Four of these posts hold a quadcopter's guard above its main plate, with 12 mm between the facing surfaces. Each takes an M2 x 8 screw from below, through 2.4 mm of plate, and an M2 x 6 from above, through 2 mm. When the guard hits a wall, the worst-placed post feels about 55 N sideways at its top. A small printed clip will later be made to fit round one of them. Mass counts, the rooms are dry, and 1,200 are needed a year.

The post is a spacer and a nut for two screws. I turn it from 6061-T6 bar, which is light and takes a thread well.

It is 12 mm long and 3.5 mm across, tapped M2 right through, so either end can go up. The lower screw enters 5.6 mm and the upper one 4 mm, so 2.4 mm stays free between their tips. The outside is knurled, save for 1.5 mm at each end, so that fingers can hold it while the screws go in; the program draws it plain, at the size over the knurl.

The wall outside the thread is 0.75 mm. With both ends clamped, 55 N sideways bends the post with 55 × 6 = 330 N·mm, which is 88 MPa on this section. If one end came loose the stress would double to about 175 MPa, still under the alloy's yield of about 275 MPa.

The ends have 0.15 mm chamfers, which take off the burr and help the clip on.

The part in CadQuery (millimetres):

```python
"""Short standoff."""

import cadquery as cq

SHORT_POST = 12
M2 = 2
POST_D = 3.5  # over the knurl
length = SHORT_POST

result = (
    cq.Workplane("XY")
    .circle(POST_D / 2)
    .extrude(length)
    .edges("%CIRCLE")
    .chamfer(0.15)
    .faces(">Z")
    .workplane()
    .hole(M2)
)
```
